This piece backs up the crank disc of a walking toy, where the disc alone has too little hold on the motor shaft and on the screw that carries the leg. It fills the space from 13.5 to 16.5 mm from the robot's centre, between a collar and the 3 mm disc, on a shaft 5.4 mm round with flats 3.7 mm apart; the disc itself reaches only the last 2 mm of flats. The leg's 2.3 mm thread-cutting screw stands 5 mm from the shaft's axis, square to the flats, and its tip ends at 14.3 mm. Torque reaches 0.04 N m when a foot jams, and fixed walls stand 12 mm ahead of and behind the axis. 60,000 a year.

At 0.04 N m the leg's screw carries 0.04 / 0.005 = 8 N, and the flats must pass the same torque. A 3 mm plywood hub adds 3 mm of flats to the disc's 2, and 2.2 mm of thread to its 3.

It is laser-cut as a slot shape, 10 mm wide and 15 mm long, with one round end about the shaft and the other about the screw. That leaves 4.2 mm of wood outside the screw's pilot. The far end turns at a radius of 10 mm and clears the walls by 2 mm.

The 1.6 mm pilot is laser-cut in the same pass as the outline and the bore, and the screw cuts its own thread in it. Because it faces a flat, 2.35 mm of wood remains between pilot and bore. The bore is a push fit on the flats, with 0.1 mm of play on the round.

The part in build123d (millimetres):

```python
"""Crank hub. It shares the torque and the crank screw's thread with the disc.

It lies flat from z = 0, with the shaft's axis at the origin; either face can meet the disc.
"""

from build123d import *

PLY = 3  # each lot of sheets is measured, and the joints are cut to that thickness
PILOT = 1.6
SHAFT_D = 5.4
SHAFT_FLATS = 3.7
CRANK_R = 5
HUB_D = 10
BORE_PLAY = 0.1  # on the round of the output shaft; the flats are a push fit


def two_flats(diameter, flats):
    """A circle with flats above and below."""
    with BuildSketch() as face:
        Circle(diameter / 2)
        Rectangle(diameter + 1, flats, mode=Mode.INTERSECT)
    return face.sketch


def shaft_hole():
    """For the TT output shaft: it is pushed on by hand, and the flats drive."""
    return two_flats(SHAFT_D + BORE_PLAY, SHAFT_FLATS)


with BuildPart() as part:
    with BuildSketch():
        with Locations((0, -CRANK_R / 2)):
            SlotCenterToCenter(CRANK_R, HUB_D, rotation=90)  # the end round the screw
        add(shaft_hole(), mode=Mode.SUBTRACT)
        with Locations((0, -CRANK_R)):
            Circle(PILOT / 2, mode=Mode.SUBTRACT)
    extrude(amount=PLY)

result = part.part
```
